A spray drone stands on two long feet, one under each pair of legs. Design one.

- Two fittings with 18 mm bores clamp round it, 65.5 mm to each side of its middle. Each is 30 mm long.
- A 3 mm peg passes through each fitting's middle and through this part during assembly. Both pegs are parallel, and lie 20° from level.
- Outboard of each fitting comes a 190 mm foam sleeve, which touches the ground.
- Bought plugs close both ends; their heads add 3 mm each.
- In a 2 g landing each fitting presses down with 228 N.
- A bent one is replaced at the field's edge, so it should be cheap and easy to stock.
- Length with plugs: at most 650 mm.

Straight, round and 18 mm outside: this is drawn tube, sawn to length. Aluminium 6061-T6 keeps it light, and anodising protects it from mud and chemicals.

The foam carries the load near each end. With the sleeves flush with the plugs' heads at 290 mm, their middles lie 195 mm from the centre, 129.5 mm outboard of the fittings. A landing then bends the tube with 228 × 129.5 = 29,500 N mm. A wall of 1.5 mm gives 296 mm³, so it bears 100 MPa against a yield of about 240 MPa.

The length is 574 mm, or 580 mm with plugs. That leaves 19.5 mm between fitting and sleeve.

Two 3.1 mm cross holes, 131 mm apart, take the pegs. They are drilled in one jig, parallel to each other, and lie near the neutral line for the landing load. The tube is the same from either end, so one part serves left and right.

The part in build123d (millimetres):

```python
"""Skid. It runs along z from one end at z = 0, so its middle is at z = 287."""

from build123d import *

LEG_Y = 65.5
SKID_D = 18
SKID_WALL = 1.5
SKID_HALF = 290
SKID_PLUG_HEAD = 3
COLLAR_D = 26
SETTING_HOLE = 3.1
SKID_LENGTH = 2 * (SKID_HALF - SKID_PLUG_HEAD)
SKID_HOLES = [SKID_LENGTH / 2 + side * LEG_Y for side in (-1, 1)]


def rod(start, way, d, length):
    return Solid.make_cylinder(d / 2, length, Plane(start, z_dir=way))


def setting_hole(z):
    """Across a fitting and its tube, along y."""
    return rod((0, -COLLAR_D, z), (0, 1, 0), SETTING_HOLE, 2 * COLLAR_D)


d = SKID_D
wall_thickness = SKID_WALL
length = SKID_LENGTH
setting_holes = SKID_HOLES

with BuildPart() as tube:
    with BuildSketch():
        Circle(d / 2)
        Circle(d / 2 - wall_thickness, mode=Mode.SUBTRACT)
    extrude(amount=length)
    for z in setting_holes:
        add(setting_hole(z), mode=Mode.SUBTRACT)

result = tube.part
```
